Where the left and right landing skids of a drone meet, two aluminium tubes of 25 mm outside and 21 mm inside face each other on one straight axis, with 2 mm between their ends. This part makes them one beam. In a hard landing the beam bends there with 70 N m. The joint is made once and never opened, and it is hosed down with the aircraft. Each aircraft has two such joints, which makes 600 parts a year.

An inner plug keeps the joint as slim as the tubes. I turn it from 6061-T6 bar, the tubes' own kind of metal, so that wet joints don't corrode between unlike metals.

The plug is 20.84 mm across, which leaves 0.08 mm all round for adhesive. A collar 2 mm wide and 25 mm across fills the gap between the tubes, lies flush with them, and sets how far each slides on.

Overall it is 70 mm long, so 34 mm sits in each tube. Over that length 70 N m presses the tube's bore with at most about 6 x 70,000/34² = 360 N/mm, or 17 MPa.

A 17 mm bore removes two thirds of the plug's mass and only 44 % of its bending strength. What remains has a modulus of 495 mm³ and carries 140 MPa, half of yield. Chamfered ends start it into the tubes.

The part in OpenSCAD (millimetres):

```openscad
// Skid joiner.

$fn = 96;

SKID_D = 25;
SKID_WALL = 2;
JOINER_COLLAR = 2;
JOINER_L = 70;
JOINER_BORE = 17;

plug = SKID_D / 2 - SKID_WALL - 0.08;

// Upper half of the profile, as (radius, z) corners.
half = [
    [JOINER_BORE / 2, JOINER_L / 2],
    [plug - 0.8, JOINER_L / 2],
    [plug, JOINER_L / 2 - 0.8],
    [plug, JOINER_COLLAR / 2],
    [SKID_D / 2, JOINER_COLLAR / 2]
];

function mirrored(points) =
    [for (i = [len(points) - 1 : -1 : 0]) [points[i][0], -points[i][1]]];

// A body of revolution about z from (radius, z) corners.
module spun(profile) {
    rotate_extrude()
        polygon(profile);
}

spun(concat(half, mirrored(half)));
```
